Between a steel plate and a cover, 7.5 mm apart, a gear turns on a fixed 2.5 mm pin and halves the speed to 120-144 rpm. Heights count from the cover.

- Driver: 12 teeth, module 0.6, shift +0.3, 10.8 mm away, teeth at 1.7-4.2. Its own wheel passes beneath, up to 1.7, and comes within 2.9 mm of this gear's axis.
- Driven wheel: 26 teeth, module 0.7, shift -0.3, 13.65 mm away, at 4.7-7.1; that gear's pinion, 10.9 across, lies below it.
- Rotor neck: 7.6 across, 12 mm away.
- Each neighbouring gear floats 0.15 either way.

The next ratio is also 2. A blocked output shaft puts 55 N mm on this gear, perhaps for hours, in a can at up to 90 °C. Greased once. 500,000 a year.

Halving the speed at both meshes gives a wheel of 24 teeth at module 0.6 and a pinion of 13 at module 0.7. Blocked, the pinion carries 55/4.55 = 12 N. At least 2.2 mm of width stays in mesh, so its roots see about 29 MPa. Held for hours in a warm can, that calls for glass-filled nylon, injection moulded in one piece.

The wheel sits at 2.3-4.1 mm, 0.6 mm above the one beneath, so both can float. The tool parts between wheel and pinion.

A 4.4 mm sleeve clears the wheel below by 0.7 mm and takes the end thrust, with 0.15 mm float at each end. The pinion's end face comes as near as 0.15 mm to the plate, where a gate's stub would scrape. I gate into a well there, 1.3 mm across and 0.3 mm deep, which keeps the stub below the face.

The part in CadQuery (millimetres):

```python
"""Second gear. A well in the pinion's end sinks the gate, since the first wheel passes under the recess."""

from math import acos, cos, degrees, pi, radians, sin, tan
import cadquery as cq

GEAR_ROOM = 7.5
MESHES = (  # module, pinion teeth, wheel teeth, the wheel's faces above the cover
    (0.6, 10, 25, (0.5, 1.7)),
    (0.6, 12, 24, (2.3, 4.1)),
    (0.7, 13, 26, (4.7, 7.1)),
    (0.8, 11, 22, (0.5, 4.1)),
)
PRESSURE, SHIFT, BACKLASH, GEAR_RIM = radians(20), 0.3, 0.2, 2.5  # shift, backlash and the rim under the roots in modules
AXLE_D = 2.5
SLEEVE_D = 4.4
SLEEVE_FILLET = 0.1
OVERHANG = 0.1
WELL_R, WELL_D, WELL_DEPTH = 3.1, 1.3, 0.3
RUN_PLAY = 0.1
END_FLOAT = 0.15


def polar(r, angle):
    return r * cos(radians(angle)), r * sin(radians(angle))


WELL_AT = (WELL_R, 0, MESHES[2][-1][1] + OVERHANG - WELL_DEPTH)


def disc(d, z0, z1):
    return cq.Workplane("XY", origin=(0, 0, z0)).circle(d / 2).extrude(z1 - z0)


def teeth(module, count, shift, z0, z1):
    """Involute spur teeth with round roots; one tooth points along x."""
    pitch = module * count / 2
    base, root, tip = pitch * cos(PRESSURE), pitch + (shift - 1.25) * module, pitch + (shift + 1) * module
    foot = max(base, root + 0.4 * module)
    at_base = (pi / 2 + 2 * shift * tan(PRESSURE) - BACKLASH / 2) / count + tan(PRESSURE) - PRESSURE
    radii = [foot + (tip - foot) * share for share in (0, 0.1, 0.3, 0.6, 1)]
    flank = [(r, degrees(at_base - tan(acos(base / r)) + acos(base / r))) for r in radii]
    step = 360 / count
    outline = cq.Workplane("XY", origin=(0, 0, z0)).moveTo(*polar(foot, -flank[0][1]))
    for a in (step * n for n in range(count)):
        rising = [polar(r, a - half) for r, half in flank]
        falling = [polar(r, a + half) for r, half in reversed(flank)]
        outline = (
            outline.spline(rising[1:], includeCurrent=True)
            .threePointArc(polar(tip, a), falling[0])
            .spline(falling[1:], includeCurrent=True)
            .threePointArc(polar(root, a + step / 2), polar(foot, a + step - flank[0][1]))
        )
    return outline.close().extrude(z1 - z0)


def sleeve_roots(body):
    """The edges where a sleeve leaves the body that it runs through."""
    circles = body.edges("%CIRCLE").filter(lambda edge: abs(edge.radius() - SLEEVE_D / 2) < 0.001)
    return circles.sort(lambda edge: edge.Center().z)[1:-1]


def wheel():
    """Wheel of the second mesh, recessed on the side away from its pinion; z = 0 is the cover's inner face."""
    module, _, count, (low, high) = MESHES[1]
    r = module * (count / 2 - SHIFT - 1.25 - GEAR_RIM)
    floor = low + (high - low) / 3
    return teeth(module, count, -SHIFT, low, high).cut(disc(2 * r, low, floor))


def compound_gear():
    """Wheel of the second mesh and pinion of the next on one sleeve."""
    start = MESHES[1][-1][1]
    module, count, _, (_, next_high) = MESHES[2]
    gear = (
        wheel()
        .union(teeth(module, count, SHIFT, start, next_high + OVERHANG))
        .union(disc(SLEEVE_D, END_FLOAT, GEAR_ROOM - END_FLOAT))
    )
    gear = sleeve_roots(gear).fillet(SLEEVE_FILLET)
    return gear.faces(">Z").workplane(origin=(0, 0, 0)).hole(AXLE_D + RUN_PLAY)


well = cq.Workplane("XY", origin=WELL_AT).circle(WELL_D / 2).extrude(WELL_DEPTH)

result = compound_gear().cut(well)
```
